Wanted: the bottom plate of the middle tube in a three-tube lifting column. It ties together the tube, the lift's nut tube and the chain mast.

Datum: the tube's axis, x along its long side.
- Middle tube: 160 × 132 mm, M5 screw ports at (±73, ±59).
- Steel nut tube, 32 mm outside, at (−30, 0). It pushes down with 2,400 N.
- Steel mast, 10 mm thick, from x = 9 to 19, 40 mm wide about y = −17. Its chain pulls up with 2,400 N at x = 31.
- A fixed 14 mm rod passes at (45, 0).

All this slides inside an outer tube with a bore of 170 × 142 mm, whose corner bosses have a radius of 4.5 mm about (±82, ±68). The tubes can shift by 0.5 mm. At the bottom of its travel the plate lands flat on another plate. 200 a year.

Push and pull are 61 mm apart along x, so the plate must pass a couple of 2,400 × 0.061 = 146 N m to the tube. Corner screws 146 mm apart hold that with 1,000 N on each side. Across the nut tube's hole this gives 1,000 × 43 / (106 × 8² / 6) = 38 MPa in 8 mm steel, and beside the mast about as much. The steel also welds to nut tube and mast.

The outline is laser-cut to 166 × 138 mm, 2 mm clear of the outer tube all round. Corners of 17 mm radius pass the screw bosses by 1.1 mm, more than the tubes can shift.

The nut tube goes right through a 32.2 mm hole, which locates it for welding. The rod has a 16 mm hole, 1 mm clear all round. The four M5 holes are countersunk from below, because the underside is the stop and must land flat. Zinc plating follows the welding.

The model, in build123d:

```python
"""Middle plate."""

import itertools
import math
from build123d import *

DOWN = (0, 0, -1)
CLEAR = {2: 2.4, 3: 3.4, 4: 4.5, 5: 5.5, 6: 6.6, 8: 9}


def pm(a, about=0):
    return about - a, about + a


def spots(x, y, z):
    """Every point of a pattern; each coordinate is one number or several."""
    return list(itertools.product(*(v if isinstance(v, (tuple, list)) else (v,) for v in (x, y, z))))


MIDDLE = (160, 132)
PORT_IN = 7
PLATE_T = 8
SPINDLE_X = -30
NUT_TUBE = (32, 5)
MAST_X = 19
CHAIN_Y = -17
CHAIN_R = 17
AXLE_L = 16
AXLE_WASHER = (10.5, 28, 4)
AXLE_X = MAST_X + AXLE_WASHER[2]
CHAIN_X = AXLE_X + AXLE_L / 2
ROD_X = CHAIN_X + 14
ROD_D = 14


def path(points, closed):
    """Lines through (x, y) or (x, y, corner radius)."""
    corners, stops = [Vector(p[0], p[1]) for p in points], []
    for k, p in enumerate(points):
        here = corners[k]
        if len(p) > 2 and p[2] > 0:
            a, b = (corners[k - 1] - here).normalized(), (corners[(k + 1) % len(points)] - here).normalized()
            half = math.radians(a.get_angle(b)) / 2
            run, rise = p[2] / math.tan(half), p[2] / math.sin(half) - p[2]
            stops.append((here + a * run, here + (a + b).normalized() * rise, here + b * run))
        else:
            stops.append((here,))
    edges = []
    for k, stop in enumerate(stops):
        if len(stop) == 3:
            edges.append(Edge.make_three_point_arc(*stop))
        after = stops[(k + 1) % len(stops)][0]
        if (closed or k < len(stops) - 1) and (after - stop[-1]).length > 1e-5:
            edges.append(Edge.make_line(stop[-1], after))
    return Wire(edges)


def outline(points, plane=Plane.XY):
    """A sketch through (x, y) or (x, y, corner radius)."""
    area = sum(a[0] * b[1] - a[1] * b[0] for a, b in zip(points, points[1:] + points[:1]))
    return plane * Face(path(points if area > 0 else points[::-1], True))


def oblong(xs, ys, r=0, plane=Plane.XY):
    return outline([(xs[0], ys[0], r), (xs[1], ys[0], r), (xs[1], ys[1], r), (xs[0], ys[1], r)], plane)


def section(points):
    """Half the section of a round piece, through (radius, z), (radius, z, chamfer) or (radius, z, 0, corner radius)."""
    out = []
    for k, p in enumerate(points):
        if len(p) == 3:
            here = Vector(p[0], p[1])
            for other in (points[k - 1], points[(k + 1) % len(points)]):
                out.append(tuple(here + (Vector(other[0], other[1]) - here).normalized() * p[2])[:2])
        else:
            out.append((p[0], p[1], *p[3:]))
    return outline(out, Plane.XZ)


def seats(way, points, shift=(0, 0, 0)):
    """Places on a face that looks along way, for holes and for what goes into them."""
    return [Plane(Vector(*p) + Vector(*shift), z_dir=way).location for p in points]


def facing(way, points, shift=(0, 0, 0)):
    return Locations(*seats(way, points, shift))


class Bore(BasePartObject):
    """A hole down from each location, with a lead-in or a counterbore (diameter, depth)."""

    def __init__(self, d, depth, lead=0, head=None):
        mouth = [(head[0] / 2, 0), (head[0] / 2, -head[1]), (d / 2, -head[1])] if head else [(d / 2 + lead, 0), (d / 2, -lead)][:2 if lead else 1]
        super().__init__(Solid.revolve(section([(0, 0), *mouth, (d / 2, -depth), (0, -depth)]), 360, Axis.Z), mode=Mode.SUBTRACT)


class Countersunk(Bore):
    def __init__(self, m, depth):
        super().__init__(CLEAR[m], depth, lead=(2.24 * m - CLEAR[m]) / 2)


def ports(size):
    return spots(pm(size[0] / 2 - PORT_IN), pm(size[1] / 2 - PORT_IN), 0)


with BuildPart() as plate:
    extrude(oblong(pm(MIDDLE[0] / 2 + 3), pm(MIDDLE[1] / 2 + 3), 17), PLATE_T)
    with facing(DOWN, ports(MIDDLE)):
        Countersunk(5, PLATE_T)
    with facing(DOWN, [(ROD_X, CHAIN_Y + CHAIN_R, 0)]):
        Bore(ROD_D + 2, PLATE_T)
    with facing(DOWN, [(SPINDLE_X, 0, 0)]):
        Bore(NUT_TUBE[0] + 0.2, PLATE_T)  # locates the nut tube

result = plate.part
```
